Design a cover that keeps sleeves and skin off the outside of an elbow brace's hinge. From the pivot, a flat bar 16 mm wide runs back along the upper arm, flush with a hinge disc 42 mm across. On the pivot sits a washer 9 mm across with a screw head on it, standing 3.3 mm out from the bar in all. A rivet head 7 mm across and 2.4 mm high lies on the bar 70 mm behind the pivot. The cover moves with the bar while the disc turns beneath it through 110°. It gets knocked against tables and must come off by hand to reach the screw. Each brace has a left and a right hinge, so four covers are needed a year.

Everything to be covered is low: 3.3 mm at the pivot screw and 2.4 mm at the rivet. Neoprene foam 6 mm thick swallows both and leaves 2.7 mm of cushion over the screw.

The front edge is an arc of 22 mm radius about the pivot, 1 mm outside the disc, so the disc stays all but hidden at every elbow angle. The cover runs 76 mm back, far enough to take in the rivet with about 2 mm to spare, and drops 52 mm below the pivot. The three free corners are rounded to 14 mm so that a sleeve does not peel them up.

It is knife-cut from flat sheet with no holes. Both faces are alike, so the same blank turned over fits the other elbow side. It is stuck to the bar only, with hook-and-loop tape, which leaves the disc free to turn and lets the cover peel off.

The part in build123d (millimetres):

```python
"""Hinge cover. Neoprene over the hinge and the upper stay."""

from build123d import *

DISC_D = 42
HINGE_COVER_T = 6
HINGE_COVER = [(0, 22), (76, 10), (76, -52), (26, -52), (-20, -10)]  # from the pivot

with BuildPart() as cover:
    with BuildSketch() as outline:
        with BuildLine():
            Polyline(*HINGE_COVER)
            RadiusArc(HINGE_COVER[-1], HINGE_COVER[0], DISC_D / 2 + 1)
        make_face()
        fillet([corner for corner in outline.vertices() if corner.X > 1], 14)
    extrude(amount=HINGE_COVER_T)

result = cover.part
```
